- Closes the running gap between a robot joint's housing and the link that it turns on, against dust and splashes (IP54).
- Datum: the link's face, z towards the housing.
- Housing: bore 111 mm, end face at z = 4, with a collar 113 mm across up to z = 5.5, where the full 117 mm begins. Below the housing's side branch, the blend stands out up to 3.6 mm beyond that.
- Link: carries a flat PTFE ring, 110.2 to 117 mm across, its top at z = 1.5. Inside the ring and the band, a flange 110 mm across turns with the link.
- The two turn against each other at up to 150°/s, a full turn either way.
- Drag should be small beside the joint's 133 N m.
- It is in view and should lie flush with the housing.
- 0 to 50 °C, with traces of grease.
- Two in each arm, 1,200 a year.

Since grease may reach it, I mould the band in NBR. It needs no fastening: its 112 mm bore stretches 1 mm over the collar, and its outside grows from 116 to 117 mm and lies flush, except below the side branch, where the housing's blend overhangs it by up to 3.6 mm. That misses the brief: there the band's outside must be moulded thicker, to follow the blend, and the band then fits at one angle only.

A small inner step hooks under the housing's end face. From there a lip about 0.85 mm thick leans outward at 45°, so dirt and water are turned away. As moulded, its tip reaches z = 1.1, and the PTFE ring at 1.5 bends it back by 0.4 mm. That takes up small height errors in both neighbours.

I estimate 0.08 N a millimetre, or 29 N round the circle. With a friction of 0.2 the drag is 29 × 0.2 × 0.058 = 0.3 N m, which the joint won't notice. The rubbing speed is only 0.15 m/s. Lip force and wear are still to be tested.

The part in build123d (millimetres):

```python
"""Shoulder seal band."""

import math
from dataclasses import dataclass
from functools import cache
from build123d import *

BAND = 4  # output face to the housing's face
SLIDE_RING = 1.5  # thickness of the white PTFE ring
BAND_COLLAR = (1, 1.5)  # wall and length of the housing's collar that carries the seal band
BAND_STRETCH, BAND_LIP = 1, 0.4  # on the diameter; bent back by the slide ring
HORN_ANGLES = (0, 120, 240)  # of the motor housing
HORN_RELIEF = 0.3  # they pass the deck freely
ENCODER_GAP, SENSOR, HEAD_BOARD = 0.6, (3, 3, 0.9), 1
MOTOR_HUB = 7.5
CARRIER_WEB = 2
HEAT_PLATE = 3
SPACER = 3
BRAKE_FLOAT = 1
REGISTER = 1.5  # front carrier into motor housing
SEAL_WIDTH = 4


@dataclass(eq=False)
class Joint:
    """One size of joint. Its z runs from the output face to the cap, and its x into the branch."""
    name: str
    d: float  # housing
    axis: float  # output face to branch axis
    branch: float  # joint axis to branch face
    blend: float
    top: float  # branch axis to the cap's crown
    seam: float  # branch axis to the middle of the cap's seam
    slant: float  # of that seam
    crown: float  # radius of the cap's top
    tilt: float  # of the cap's top
    cap_angles: tuple
    notch: float  # width of the cap's screw notches
    ring: float  # width of the chrome-plated seam ring
    pilot: float  # bore of the branch
    flange: float  # thickness of the branch flange
    link_circle: float
    link_angles: tuple  # where a straight driver passes over the cap's rim or under the deck
    count: int  # screws at each face
    screw: float
    circle: float  # output screws and cap screws
    clock: float  # first output screw on the next link
    access_angle: float  # first access hole in the housing
    access: float
    output: float  # thickness of the output flange
    size: int  # strain wave unit, hat type
    ratio: int
    gear_d: float
    hat: float
    race: float  # width of the crossed roller bearing
    roller_circle: float
    teeth_d: float
    spline_d: float
    spline_w: float
    spline_z: float  # back of the circular spline
    spline_circle: float
    web: float  # of the front carrier
    motor_flange: float
    deck: float  # the housing's wall that carries the drive
    motor: tuple  # outside, stator bore, rotor bore, stack, end winding, bare rim
    can_d: float  # motor housing
    bearing: tuple  # bore, outside, width
    front_fit: tuple  # grip and grade of the front bearing's journal, which holds the wave generator's thrust toward the cap
    seal_d: float
    nose: tuple  # of the motor shaft, and the outside of its seal
    spring: float  # wave washer as fitted
    back: float  # rear wall of the motor housing
    seat: float  # shaft ends
    flats: float
    circlip: tuple  # DIN 471: groove, thickness
    bore: float  # clear for the wires
    tube_d: float
    tube_grip: float  # of the tube in the output flange
    tube_bearing: tuple  # bore, outside, width
    brake: tuple  # outside, height
    encoder: tuple  # motor ring, output ring
    release: float  # angle of the brake's first release screw
    brake_lead: float  # angle at which its wires leave
    stack_circle: float
    horn_bore: float
    horn: float  # half its width
    ledge_angle: float  # from its screw to its ledge's
    plate_d: float
    bridge: float  # joint axis to the MOSFETs
    ear: float  # width of the heat plate's arms
    loom: float  # bore of the grommet that grips the loom
    post: float  # length of the cap posts
    board_d: float
    wire_gap: tuple  # the flat on the board that the loom passes: angle, distance
    lead_gap: float  # distance of the flats that the brake and encoder leads pass
    lengths: tuple  # of output, spline, motor and drive screws

    def __post_init__(self):
        self.r, self.branch_r, self.bore_r = self.d / 2, self.d / 2 - 0.5, self.gear_d / 2 + 0.5
        self.step = 360 / self.count
        self.race_z = self.output + self.hat + self.race
        self.web_z = self.spline_z + self.web
        self.deck_z = self.web_z - REGISTER + self.motor_flange
        self.bearing_z = self.spline_z + SEAL_WIDTH + 1.5
        self.rotor_z = self.bearing_z + self.bearing[2] + 1
        self.stack_z = self.rotor_z + 2
        self.stack_end = self.stack_z + self.motor[3]
        self.back_z = self.stack_end + self.motor[4] + 1
        self.brake_z = self.back_z + self.back
        self.brake_end = self.brake_z + self.brake[1]
        self.cam_z, self.cam_end = self.spline_z - self.spline_w - 1, self.spline_z - 0.5
        self.boss_z = self.output + 2 * SEAL_WIDTH
        self.shaft_z, self.nose_z = self.boss_z - SEAL_WIDTH + 0.5, self.cam_z - self.circlip[1] - 3.5
        self.track_z = self.brake_end + 4.6
        self.journal_end, self.ring_z, self.shaft_end = self.brake_z - BRAKE_FLOAT, self.track_z - MOTOR_HUB, self.track_z - 2
        self.head_z = self.track_z + ENCODER_GAP + SENSOR[2]
        self.carrier_z = self.head_z + HEAD_BOARD
        self.plate_z = self.carrier_z + CARRIER_WEB + 0.5
        self.post_z = self.plate_z + HEAT_PLATE
        self.tube_end = self.post_z + 0.4
        self.board_z = self.post_z + SPACER
        self.horn_r, self.ledge_angles = self.can_d / 2 - HORN_RELIEF, [a + self.ledge_angle for a in HORN_ANGLES]
        self.release_angles = [a + self.release for a in HORN_ANGLES]
        self.access_angles = self.angles(self.access_angle)
        between = self.angles(self.access_angle + self.step / 2)
        self.motor_angles = between[1::self.count // 2]
        self.drive_angles = [a for a in between if a not in self.motor_angles]
        self.flange_angles = self.angles(self.clock + self.step / 2)[1::self.count // 4]
        self.dowel_at = polar(self.link_circle / 2 - 1, self.step / 4 + 0.5)

    def angles(self, first=0):
        return [first + k * self.step for k in range(self.count)]


def polar(r, angle, z=0):
    return Vector(r * math.cos(math.radians(angle)), r * math.sin(math.radians(angle)), z)


SHOULDER = Joint(
    "Shoulder", d=117, axis=64, branch=69, blend=6, top=72.5, seam=41, slant=20, crown=700, tilt=3, cap_angles=(45, 135, 225, 315), notch=9, ring=4.5,
    pilot=86, flange=8, link_circle=97, link_angles=(0, 25, 50, 130, 155, 180, 205, 230, 310, 335),
    count=12, screw=4, circle=102, clock=15, access_angle=0, access=7.5, output=5,
    size=25, ratio=120, gear_d=110, hat=3.3, race=18.7, roller_circle=88, teeth_d=63.5, spline_d=85, spline_w=10, spline_z=39, spline_circle=77,
    web=5, motor_flange=5.5, deck=8, motor=(85, 63, 51, 13, 5.5, 2.2), can_d=92, bearing=(40, 52, 7), front_fit=(0.015, "js5"), seal_d=47, nose=(35, 42), spring=1.5, back=10,
    seat=38, flats=36.4, circlip=(36, 1.75), bore=27, tube_d=30, tube_grip=0.06, tube_bearing=(30, 37, 4), brake=(72, 17), encoder=(58, 44),
    release=30, brake_lead=103, stack_circle=80, horn_bore=73, horn=6.5, ledge_angle=15, plate_d=72, bridge=34.5, ear=16,
    loom=3.8, post=12, board_d=100, wire_gap=(-22, 43), lead_gap=46, lengths=(35, 20, 12, 20))


def chamfered(section):
    """The corners (r, z) of a section; a third number chamfers that corner."""
    corners = []
    for k, (r, z, *size) in enumerate(section):
        for other in (section[k - 1], section[(k + 1) % len(section)]) if size else ():
            share = size[0] / math.dist((r, z), other[:2])
            corners.append((r + (other[0] - r) * share, z + (other[1] - z) * share))
        if not size:
            corners.append((r, z))
    return corners


def turned(section):
    with BuildPart() as body:
        with BuildSketch(Plane.XZ):
            Polygon(*chamfered(section), align=None)
        revolve(axis=Axis.Z)
    return body.part


@cache
def make_seal_band(j):
    """Drawn as moulded. Stretched over the housing's collar it lies flush, except below the branch, and its thin lip, which leans outward, runs on the PTFE ring with about 0.08 N a millimetre."""
    outside = j.r - BAND_STRETCH / 2
    seat, back, root, tip = j.bore_r + BAND_COLLAR[0] - BAND_STRETCH / 2, BAND + BAND_COLLAR[1], BAND - 0.8, SLIDE_RING - BAND_LIP
    return turned([(seat, back), (seat, BAND), (seat - 0.8, BAND), (seat - 0.8, root - 0.2), (outside - 0.9, tip), (outside - 0.3, tip + 0.6),
                   (seat + 0.4, root - 0.2), (seat + 0.4, root), (outside, root), (outside, back)])


result = make_seal_band(SHOULDER)
```
